In the air valve of a diaphragm pump, a 15.7 mm acetal piston with a 16 mm U-cup needs a smooth cylinder to run in, because the surrounding block is a machined aluminium casting. From the block's end face the housing is a 20 mm bore 25 mm deep, ending at a shoulder with a 16 mm opening, and a gasket with a 16 mm window covers the outer end. The U-cup sweeps from 4.3 to 20.8 mm below that face under 7 bar, with damp air and assembly grease; it is fitted from the outer end with its lips first, and these measure 16.7 mm across when free. Production takes 10,000 cylinders a year.

A rubber lip wears quickly on a rough or corroded bore, so the piston gets its own acetal cylinder, turned from bar. It needs no oil supply and does not corrode in damp air.

It is a sleeve 25 mm long with a 2 mm wall. The outside is 20.08 mm, a light press in the housing, and the bore is turned to 16 mm. Pressing closes it by about 0.1 mm, which still leaves the piston 0.2 mm of clearance.

The mouth opens to 17.8 mm over a length of 2.5 mm. The free lips, 16.7 mm across, enter it without catching and are closed gradually. The U-cup never comes nearer than 4.3 mm to the end face, so it always runs on the straight bore.

The inner end has a 1 × 0.4 mm chamfer outside to start it in the housing. It stops on the shoulder, and the gasket overlaps the outer end.

CAD program (FreeCAD, mm):

```python
"""Piston bush."""

import FreeCAD as App
import Part
from FreeCAD import Vector

PISTON_D = 16
PISTON_BUSH_D = 20
PISTON_BUSH_L = 25
BUSH_TIGHT = 0.08
BUSH_LEAD = (1, 0.4)
CUP_LEAD = (2.5, 0.9)  # the piston's U-cup goes in lips first


def turned(*corners):
    """A round body about the x axis, from corners (along, radius)."""
    points = [Vector(x, y, 0) for x, y in corners]
    profile = Part.Face(Part.makePolygon(points + points[:1]))
    return profile.revolve(Vector(0, 0, 0), Vector(1, 0, 0), 360)


outside = PISTON_BUSH_D
bore = PISTON_D
length = PISTON_BUSH_L
mouth = CUP_LEAD

r, (lead, step) = (outside + BUSH_TIGHT) / 2, BUSH_LEAD

result = turned((0, bore / 2 + mouth[1]), (0, r), (length - lead, r), (length, r - step), (length, bore / 2), (mouth[0], bore / 2))
Part.show(result)
```
